The floor of a 25 kg bench instrument, 60 a year. It carries the drive and the electrics, and the housing is lowered over it. Positions (x, y) are from its middle, in mm.

- Housing: front and back walls have inner faces at y ±168. Side flanges rest on the floor beyond x ±336, and their bends start at ±356. M4 screws from below at x ±346, y 0 and ±100; the housing's width varies by about 1 mm.
- Rubber feet, M4: (±330, ±140).
- Drive plate, M5 from below: (-240, -120), (-240, 94), (-50, -120), (-50, 94), (310, -112), (274, 43).
- Screws in the drive plate with 8.5 mm heads, to be reached from below: x -286 and 3 at y -100, -56, 62, 92; x -38 and 26 at y -15, 43; x 294 and 326 at y -12, 40.
- Electrics wall, M4 from below: x -180, 60, 300 at y 120.
- Earth stud, M4: (230, 150). What stands on the floor is earthed through it.

Every neighbour screws on from below or stands on top, so a flat sheet with folded edges does the job: 5052, 2 mm, laser-cut and bent. It stays uncoated, so that metal standing on it is earthed.

Lips 15 mm high stiffen the front and back edges. Their outer faces are at y ±167.5, which leaves 0.5 mm to the walls as the housing comes down. They are 666 mm long and so end 3 mm short of the side flanges. Beyond them the floor runs on flat to x ±356, where the flanges' bends start.

The housing's six screws pass through slots of 7 x 4.5 mm, which take up its width. Sixteen 11 mm holes let the 8.5 mm heads through, so the drive's blocks can be tightened or removed with the floor in place. The feet screw into clinch nuts in 5.4 mm holes.

The model, in CadQuery:

```python
"""Floor tray."""

import cadquery as cq

M4_D, M4_CLEAR, M5_CLEAR = 4, 4.5, 5.5
M4_CLINCH_HOLE = 5.4
CASE_W = 720
CASE_D = 340
SHEET, BEND_R = 2, 2
FEET = [(sx * 330, sy * 140) for sx in (-1, 1) for sy in (-1, 1)]
INNER_Y = CASE_D / 2 - SHEET
FLOOR_T, FLOOR_LIP, FLOOR_LIP_W, FLOOR_GAP = SHEET, 15, 666, 0.5
CASE_SCREWS, CASE_SLOT = [(sx * 346, y) for sx in (-1, 1) for y in (-100, 0, 100)], 7  # the slots take up the welded case's width
ACCESS_D = 11  # in the floor, under each screw of the drive's blocks
STROKE, OVERRUN, END_CLEARANCE = 200, 3, 8  # between the switches; on to the buffers; on to the caps
LARGE_Y, LARGE_FEET = -78, 44
SMALL_Y, SMALL_FEET = 77, 30
LUNGS = ((LARGE_Y, LARGE_FEET), (SMALL_Y, SMALL_FEET))
FRONT_CAP_T = 26
REAR_CAP_T = 16
SPIGOT_L = 8
PISTON_L = 30
BARREL_L = STROKE + 2 * (OVERRUN + END_CLEARANCE + SPIGOT_L) + PISTON_L
OUTLET_X = -286
BARREL_X = OUTLET_X + FRONT_CAP_T / 2
PISTON_X = BARREL_X + (BARREL_L - PISTON_L) / 2
ROD_L = 282
JOINT_L = 26
SCREW_Y = 14
CARRIAGE_X = PISTON_X + ROD_L + JOINT_L
CARRIAGE_T = 46
BUFFER_L = 15
MOUNT_X = CARRIAGE_X - STROKE / 2 - OVERRUN - BUFFER_L
SUPPORT_X = CARRIAGE_X + CARRIAGE_T + STROKE / 2 + OVERRUN + BUFFER_L
MOUNT_FEET = [(sx * 29, z) for sx in (-1, 1) for z in (-10, -74)]
SUPPORT_T = 16
TOE_L = 32
SUPPORT_FEET = [(sx * 26, SUPPORT_T / 2 - back) for back in (0, TOE_L) for sx in (-1, 1)]
BASE_SCREWS = [(-240, -120), (-240, 94), (-50, -120), (-50, 94), (310, -112), (274, 43)]
BASE_FEET = [
    *[(x, lung_y + s * feet / 2) for lung_y, feet in LUNGS for x in (OUTLET_X, BARREL_X + BARREL_L + REAR_CAP_T / 2) for s in (-1, 1)],
    *[(MOUNT_X + z, SCREW_Y + u) for u, z in MOUNT_FEET],
    *[(SUPPORT_X + z, SCREW_Y + u) for u, z in SUPPORT_FEET],
]
GEAR_X = 60
GEAR_Y = 106
GEAR_SCREWS = [(x, 14) for x in (-240, 0, 240)]
FLOOR_EARTH = (230, 150)

y = INNER_Y - FLOOR_GAP
bend = BEND_R + FLOOR_T

# floor with its two lips folded up
folded = (
    cq.Workplane("YZ")
    .moveTo(-y, FLOOR_LIP)
    .lineTo(-y, bend)
    .tangentArcPoint((-y + bend, 0), relative=False)
    .lineTo(y - bend, 0)
    .tangentArcPoint((y, bend), relative=False)
    .lineTo(y, FLOOR_LIP)
    .lineTo(y - FLOOR_T, FLOOR_LIP)
    .lineTo(y - FLOOR_T, bend)
    .tangentArcPoint((y - bend, FLOOR_T), relative=False)
    .lineTo(-y + bend, FLOOR_T)
    .tangentArcPoint((-y + FLOOR_T, bend), relative=False)
    .lineTo(-y + FLOOR_T, FLOOR_LIP)
    .close()
    .extrude(FLOOR_LIP_W / 2, both=True)
)

# flat plate that reaches past the lips to the case screws
plate = (
    cq.Workplane("XY")
    .rect(CASE_W - 2 * (BEND_R + SHEET), 2 * (y - 4 * FLOOR_T))
    .extrude(FLOOR_T)
    .edges("|Z")
    .fillet(3)
    .pushPoints(CASE_SCREWS)
    .slot2D(CASE_SLOT, M4_CLEAR)
    .cutThruAll()
)

tray = (
    folded.union(plate)
    .copyWorkplane(cq.Workplane("XY", origin=(0, 0, FLOOR_T)))
    .pushPoints(BASE_FEET)
    .hole(ACCESS_D, FLOOR_T)
    .pushPoints(FEET)
    .hole(M4_CLINCH_HOLE, FLOOR_T)
    .pushPoints([(GEAR_X + u, GEAR_Y + v) for u, v in GEAR_SCREWS])
    .hole(M4_CLEAR, FLOOR_T)
    .pushPoints(BASE_SCREWS)
    .hole(M5_CLEAR, FLOOR_T)
    .pushPoints([FLOOR_EARTH])
    .hole(M4_D, FLOOR_T)
)

result = tray
```
